Cover a mower's keypad with a flap that lifts at the rear. Sizes from the ground under the axle, y forward.

The keypad's opening is 116 × 70, centred at y 0. The flap continues a raised deck whose crown is near height 233. Behind it stands a stop button on a plinth 84 wide that begins at y -48; beside the plinth the deck runs on to y -67.

The hinge axis is at y 71, height 224. Forks for 5 mm pins stand at x ±45, each 4 wide, open upward; ribs under the raised deck, which is fitted after the flap, close them. Ahead of the flap, that deck's edge lies at y 63. Slots 26 wide at x ±30, y 52 to 85, lead below the deck. There, 19 behind the axis and 8.6 below it, a bar can stop the flap. Magnets 6 mm across lie at (±57, -48), faces at 223.5.

Opened, it must stay up by itself and bear 20 N at its edge. Sun, rain, 30,000 a year.

The flap is a 2.5 mm ASA shell in the deck's own curve. Its rear edge stops at y -46 in front of the plinth and runs to -67 beside it.

The axis lies ahead of the flap and below its surface, so two curved arms, 25 wide and 4.4 thick, dip through the slots and carry moulded 5 mm pins. They swing clear of the deck's edge without a visible hinge.

A spur on each arm meets the bar at 93 degrees. Just past upright, the flap's own weight keeps it open. 20 N at the edge, 138 mm from the axis, gives 1,380 N mm per arm, or about 18 MPa, well within ASA.

Two bosses hold glued 6 × 3 mm magnets that rest on those in the deck. They close the flap and set its height, with no latch to break. The arms narrow downward by 3.2 degrees, where the mould's halves shut on each other.

CAD program (CadQuery, mm):

```python
"""Rear hatch."""

import cadquery as cq
import math

THIN = 2.5
DRAFT, FINE = 1, 0.6  # degrees: on walls, and on ribs and in bores
MAGNET_D, MAGNET_H = 6, 3
GLUE_PLAY = 0.1
SHUT = 3.2  # degrees: where the halves of a mould shut on each other
ROOF = [(-150, 220), (-95, 222), (-40, 223), (15, 223), (65, 221), (117, 218), (167, 212), (217, 204), (257, 195), (290, 185), (316, 175), (339, 164), (360, 148), (376, 127), (388, 100)]
ROOF_CROWN, CROWN_X = 9, 200  # the roof falls so far at that distance from the middle
HUMP = [(-80, 77, 59, 232), (-35, 78, 60, 232), (0, 80, 61, 232), (22, 86, 61, 231.5), (48, 91, 60, 231), (100, 88, 59, 228.5), (145, 80, 57, 224.5), (188, 68, 51, 218.5), (221, 57, 45, 210), (246, 46, 39, 200), (268, 38, 33, 187)]  # y, half width at foot and crease, height of the crease
HUMP_CROWN = 1.5
HUMP_END, HUMP_END_R = -67, 15
HUMP_ROUND = [(217, -0.3), (224, 0.5), (228, 2.4), (231, 5.6), (234.5, 12)]  # the rear hatch rolls off at its end: height, set-back
REAR_HATCH = [(43, -46, 2), (43, HUMP_END, 2), (78, HUMP_END, 13), (80, 0, 30), (92, 39, 5), (60, 60.5, 6)]
HINGES = {"front": (196.5, 211), "rear": (71, 224)}  # y, z
ARM_X = 30
ARM_W = 25
ARM_T = 4.4
TRUNNION_D = 5
TRUNNION_L = 5
HATCH_OPEN, HATCH_STOP, SPUR_L, SPUR_TIP = 93, (-19, -8.6), 24, 2.6
ARM = [(-2.8, 0), (-3.2, -12.4), (-9.2, -9.4), (-12.6, -3.8), (-12.8, 8)]  # inside of the gooseneck, about its hinge
CATCHES = {"front": (50, 104, 219.5), "rear": (57, -48, 223.5)}  # a magnet in the hatch rests on one in the shell


def tan(degrees):
    return math.tan(math.radians(degrees))


def polar(r, degrees, at=(0, 0)):
    return at[0] + r * math.cos(math.radians(degrees)), at[1] + r * math.sin(math.radians(degrees))


def both(half):
    """Half a line or outline, with its mirror image."""
    return [*half, *((-p[0], *p[1:]) for p in half[::-1] if p[0])]


def pair(x, *rest):
    return [(x, *rest), (-x, *rest)]


def oblong(w, l, r, at=(0, 0)):
    return [(at[0] + a * w / 2, at[1] + b * l / 2, r) for a, b in ((1, -1), (1, 1), (-1, 1), (-1, -1))]


def outline(corners, grow=0, z=0):
    """A polygon with rounded corners, grown by so much all round."""
    points = [cq.Vector(c[0], c[1], z) for c in corners]
    turn = math.copysign(1, sum(a.cross(b).z for a, b in zip(points, points[1:] + points[:1])))
    ends = []
    for k, (corner, p) in enumerate(zip(corners, points)):
        a, b = (p - points[k - 1]).normalized(), (points[(k + 1) % len(points)] - p).normalized()
        bend = math.atan2(a.cross(b).z, a.dot(b))
        out = (a + b).cross(cq.Vector(0, 0, turn)).normalized()
        p = p + out * (grow / math.cos(bend / 2))
        r = max(corner[2] + grow * math.copysign(1, bend * turn), 0.3) if len(corner) > 2 else 0
        reach, sag = r * abs(math.tan(bend / 2)), r * (1 / math.cos(bend / 2) - 1)
        ends.append((p - a * reach, p - out * (sag * math.copysign(1, bend * turn)), p + b * reach) if r else (p,))
    edges = []
    for here, after in zip(ends, ends[1:] + ends[:1]):
        if len(here) > 1:
            edges.append(cq.Edge.makeThreePointArc(*here))
        edges.append(cq.Edge.makeLine(here[-1], after[0]))
    return cq.Wire.assembleEdges(edges)


def block(corners, z0, z1, draft=DRAFT, grow=0):
    """An outline drawn from z0 to z1, narrowing on its way by the draft."""
    return cq.Solid.makeLoft([outline(corners, grow, z0), outline(corners, grow - abs(z1 - z0) * tan(draft), z1)], True)


def peg(d, z0, z1, draft=FINE):
    """A round boss or core pin, d across at z0, narrowing toward z1 by the draft."""
    plane = cq.Plane((0, 0, z0), (0.6, 0.8, 0), (0, 0, math.copysign(1, z1 - z0)))
    length = abs(z1 - z0)
    if draft:
        solid = cq.Solid.makeCone(d / 2, d / 2 - length * tan(draft), length)
    else:
        solid = cq.Solid.makeCylinder(d / 2, length)
    return solid.moved(cq.Location(plane))


def across(corners, x0, x1):
    """An outline of (y, z), drawn along x."""
    wire = outline(corners).moved(cq.Location(cq.Plane.named("YZ", (x0, 0, 0))))
    return cq.Workplane(obj=cq.Solid.extrudeLinear(wire, [], cq.Vector(x1 - x0, 0, 0)))


def moved(points, by):
    """The points of a smooth line, each moved to the line's left."""
    out = []
    for k, p in enumerate(points):
        near = [cq.Vector(*q) for q in points[max(k - 1, 0):k + 2]]
        way = sum(((b - a) * (b - a).Length ** -2 for a, b in zip(near, near[1:])), cq.Vector(0, 0, 0)).normalized()
        out.append((p[0] - way.y * by, p[1] + way.x * by))
    return out


def spline(points, like=None):
    """Splines that are lofted together share the parameters of one set of points."""
    like, steps = like or points, [0]
    for a, b in zip(like, like[1:]):
        steps.append(steps[-1] + math.dist(a, b))
    return cq.Edge.makeSpline([cq.Vector(*p) for p in points], parameters=steps)


def closed(edge, through):
    """An edge, closed by straight lines through further points."""
    way = [edge.endPoint(), *(cq.Vector(*p) for p in through), edge.startPoint()]
    return cq.Wire.assembleEdges([edge, *(cq.Edge.makeLine(a, b) for a, b in zip(way, way[1:]))])


def between(rows, at, column):
    """A table's value between two of its rows."""
    a, b = next(((a, b) for a, b in zip(rows, rows[1:]) if at <= b[0]), rows[-2:])
    return a[column] + (b[column] - a[column]) * (at - a[0]) / (b[0] - a[0])


def roof_z(y, x=0):
    line, low, high = spline(ROOF), 0.0, 1.0
    while high - low > 1e-7:
        mid = (low + high) / 2
        low, high = (mid, high) if line.positionAt(mid).x < y else (low, mid)
    return line.positionAt(low).y - ROOF_CROWN * (x / CROWN_X) ** 2


def roof_body(inset):
    line = moved(ROOF, -inset)
    profiles = [(x, [(x, y, z - ROOF_CROWN * (x / CROWN_X) ** 2) for y, z in line]) for x in (-CROWN_X, 0, CROWN_X)]
    return cq.Solid.makeLoft([closed(spline(points, ROOF), [(x, 400, 20), (x, -150, 20)]) for x, points in profiles])


def hump_body(inset):
    """The raised middle that carries both hatches."""
    sections = []
    for y, foot, crease, top in HUMP:
        slope = max((top - roof_z(y, foot)) / (foot - crease), 0.3)
        drop, side_drop = inset * 1.03, inset * math.hypot(1.03, slope)
        corner, run = crease - (side_drop - drop) / slope, 26 / (slope + 0.2)
        low = top - drop - run * slope
        crown = cq.Edge.makeThreePointArc(
            cq.Vector(corner, y, top - drop),
            cq.Vector(0, y, top - drop + HUMP_CROWN),
            cq.Vector(-corner, y, top - drop),
        )
        sections.append(closed(crown, [(-corner - run, y, low), (-corner - run, y, 150), (corner + run, y, 150), (corner + run, y, low)]))
    return cq.Solid.makeLoft(sections)


def hump_end(inset):
    foot = HUMP[0][1]
    corners = both([(foot + 2, HUMP_END, HUMP_END_R), (foot + 36, 20, 30), (foot + 36, 300, 30)])
    return cq.Solid.makeLoft([outline(corners, -back, z) for back, z in moved([row[::-1] for row in HUMP_ROUND], -inset)])


def arm_width(x, y, z, width=ARM_W, draft=SHUT):
    """A hinge arm or its rib narrows downward, for draft; its width holds at the hinge."""
    return block(oblong(width - 0.15, 130, 0.3, (x, y)), z + 16, z - SPUR_L, draft, 16 * tan(draft))


def spur():
    """About its hinge, with the hatch shut: from the notch beside the arm round the tip to the root. Its underside is radial."""
    angle = math.degrees(math.atan2(HATCH_STOP[1], HATCH_STOP[0])) + HATCH_OPEN
    notch, tip = ARM[0][0] + ARM_T, polar(SPUR_L, angle)
    return [(notch, notch * tan(angle), 0.6), tip, polar(SPUR_TIP, angle + 90, tip), (ARM_T + 1, 0)]


def offset_line(points, by):
    """A polygonal line moved to its right, corner by corner."""
    ways = [(cq.Vector(*b) - cq.Vector(*a)).normalized() for a, b in zip(points, points[1:])]
    pairs = zip([ways[0], *ways], [*ways, ways[-1]])
    return [cq.Vector(*p) + (a + b).cross(cq.Vector(0, 0, 1)) * (by / (1 + a.dot(b))) for p, (a, b) in zip(points, pairs)]


def hatch(corners, which, outer, inner):
    y, z = HINGES[which]
    catches = [cq.Location(p) for p in pair(*CATCHES[which])]

    # the hollow leaves the magnet bosses and the ribs standing
    for catch in catches:
        inner = inner.cut(peg(MAGNET_D + 3.6, 0, 15, -DRAFT).moved(catch))
    heel = y + ARM[-1][0] - ARM_T / 2
    rib = across([(heel, z), (heel, z + 16), (heel - 42, z + 16), (heel - 42, between(HUMP, heel - 42, 3) - 0.5)], -ARM_X - ARM_W, ARM_X + ARM_W)
    for side in (1, -1):
        for way in (1, -1):
            inner = inner.cut(rib.intersect(arm_width(side * (ARM_X + way * ARM_W / 3), y, z, 1.8, FINE)))

    lid = (
        outer.intersect(block(both(corners), 195, 240, -FINE, -0.3))
        .cut(roof_body(THIN - 0.8))
        .cut(inner)
    )

    for x in (ARM_X, -ARM_X):
        riser = y + ARM[-1][0]
        inside = [*((y + a, z + b) for a, b in ARM[:-1]), (riser, between(HUMP, riser, 3) - 0.4)]
        outside = [(p.x, p.y, ARM_T) if k == 1 else (p.x, p.y) for k, p in enumerate(offset_line(inside, -ARM_T))]
        forward = [(y + a, z + b, *r) for a, b, *r in spur()]
        arm = across([*inside, *outside[:0:-1], *forward], x - ARM_W, x + ARM_W).intersect(arm_width(x, y, z))
        gap = across([(riser + 0.1, z + 1), (y - 5, z + 1), (y - 5, z + 16), (riser - 0.2, z + 16)], x - ARM_W / 2 - 0.5, x + ARM_W / 2 + 0.5)
        trunnion = peg(TRUNNION_D, 0.6 - ARM_W / 2, ARM_W / 2 + TRUNNION_L, 0)
        hinge = cq.Location((x, y, z), (0, math.copysign(90, x), 0))
        lid = lid.union(arm).cut(gap).union(trunnion.moved(hinge))

    for catch in catches:
        lid = (
            lid.cut(peg(MAGNET_D + GLUE_PLAY, -0.5, MAGNET_H, 0).moved(catch))
            .cut(peg(MAGNET_D - 1.4, 1, 6).moved(catch))
        )
    return lid


rim = block(both([*REAR_HATCH[2:4], (104, 39, 5), (104, 90, 5)]), 195, 240, FINE, -1.9)  # keeps the rear corners at full wall

outer = cq.Workplane(obj=hump_body(0)).intersect(hump_end(0))
inner = cq.Workplane(obj=hump_body(THIN)).intersect(hump_end(THIN)).intersect(rim)

result = hatch(REAR_HATCH, "rear", outer, inner)
```
